A satellite antenna on a running robot's head picks up reflections from the road unless a conducting surface below it reaches at least a quarter of the 190 mm wave past its rim. The antenna is 122 mm across, in an aluminium case, with four M3 threads on a 96 mm circle and its cable at the centre. The surface rests on four bosses for 2.9 mm tapping screws on a 176 mm circle, in line with the antenna's threads, on a head 214 mm across. It stands out in the rain, about 1.65 m above the road, and 30 are needed a year.

A quarter wave is 48 mm, so the plane must be at least 218 mm across. A disc of 226 mm reaches 52 mm past the antenna all round.

It is 1 mm aluminium sheet, EN AW-5754, cut by laser and left bare, for this alloy stands the rain. Copper would tarnish. Worse, wet copper eats away the antenna's aluminium case where the two touch. Aluminium reflects as well, for at this wavelength the current runs in the outer 0.003 mm. Two circles of four 3.4 mm holes, 96 and 176 mm across, take the antenna's screws from below and the fixing screws from above. A 16 mm hole in the middle passes the cable.

The antenna can thus be screwed to the disc on the bench, and both go on together. Aluminium also saves weight at the highest place: 39,900 mm² × 1 mm of it is 0.11 kg, where copper would weigh 0.36.

A bare 1 mm edge at face height, 6 mm outside the head, could cut someone whom the robot runs into. The rim is therefore deburred and covered with a push-on rubber edging for 1 mm sheet, 0.71 m long, which is glued on so that running doesn't shake it off.

The model, in build123d:

```python
"""Ground plane: aluminium sheet, its rim deburred and covered with a rubber edging, which isn't drawn."""

import math
from types import SimpleNamespace as Sizes
from build123d import *

CLEARANCE = {2.5: 2.9, 3: 3.4, 4: 4.5, 5: 5.5, 6: 6.6}
HEAD_DISC = Sizes(d=214, floor=3, top=784, boss_circle=176)
GROUND_PLANE = Sizes(d=226, low=795, thick=1)
ANTENNA = Sizes(d=122, top=806, screws=96)
UP = Rot(0, 0, 0)
CUT = Mode.SUBTRACT


def polar(radius, angle):
    return radius * math.cos(math.radians(angle)), radius * math.sin(math.radians(angle))


def around(seat, count, diameter, z=0.0, facing=UP, start=None):
    """A bolt circle on a seat. It begins half a step from X, so that it suits both hands."""
    first = 180 / count if start is None else start
    return [seat * Pos(*polar(diameter / 2, first + 360 * k / count), z) * facing for k in range(count)]


def disc(x, y, radius):
    return Face(Wire.make_circle(radius, Plane((x, y, 0))))


def outline(points):
    """A face from corners (x, y) and rounded corners (x, y, radius)."""
    spans = []
    for before, p, after in zip([points[-1], *points], points, [*points[1:], points[0]]):
        here = Vector(*p[:2])
        u, v = (Vector(*before[:2]) - here).normalized(), (Vector(*after[:2]) - here).normalized()
        half, radius = math.radians(u.get_angle(v)) / 2, p[2] if len(p) > 2 else 0
        back = radius / math.tan(half)
        spans.append((here + u * back, here + (u + v).normalized() * (radius / math.sin(half) - radius), here + v * back) if radius else (here, None, here))
    return closed(spans)


def closed(spans):
    edges = []
    for (a, mid, b), following in zip(spans, [*spans[1:], spans[0]]):
        if mid is not None:
            edges.append(Edge.make_three_point_arc(a, mid, b))
        if (following[0] - b).length > 1e-6:
            edges.append(Edge.make_line(b, following[0]))
    face = Face(Wire(edges))
    return face if face.normal_at().Z > 0 else -face


def slab(sketch, axis, start, end, mode=Mode.ADD):
    """Extrudes sketches along an axis: (y, z) along X, (x, z) along Y, (x, y) along Z."""
    plane, way = {"X": (Plane.YZ, Vector(1, 0, 0)), "Y": (Plane.XZ, Vector(0, 1, 0)), "Z": (Plane.XY, Vector(0, 0, 1))}[axis]
    faces = [face for one in (sketch if isinstance(sketch, list) else [sketch]) for face in one.faces()]
    extrude([Pos(way * min(start, end)) * (plane * face) for face in faces], abs(end - start), dir=way, mode=mode)


def broken(profile):
    """A turned profile (diameter, z) as (radius, z); a third number chamfers that corner."""
    corners, points = [Vector(p[0] / 2, p[1]) for p in profile], []
    for k, p in enumerate(profile):
        neighbours = (corners[k - 1], corners[(k + 1) % len(profile)])
        points += [corners[k] + (n - corners[k]).normalized() * p[2] for n in neighbours] if len(p) > 2 else [corners[k]]
    return [(round(p.X, 4), round(p.Y, 4)) for p in points]


def spun(profile, places=(UP,), mode=Mode.ADD):
    """Revolves a profile about Z, at each place."""
    shape = Solid.revolve(Plane.XZ * outline(broken(profile)), 360, Axis.Z)
    add([place * shape for place in places], mode=mode)


def tube(outside, inside, z0, z1):
    return [(inside, z0), (outside, z0), (outside, z1), (inside, z1)]


def drilled(places, d, depth, above=0.0):
    spun(tube(d, 0, -depth, above), places, CUT)


t = GROUND_PLANE.thick
with BuildPart() as part:
    slab(disc(0, 0, GROUND_PLANE.d / 2) - disc(0, 0, 8), "Z", 0, t)
    drilled(around(UP, 4, HEAD_DISC.boss_circle, t) + around(UP, 4, ANTENNA.screws, t), CLEARANCE[3], t)

result = part.part
```
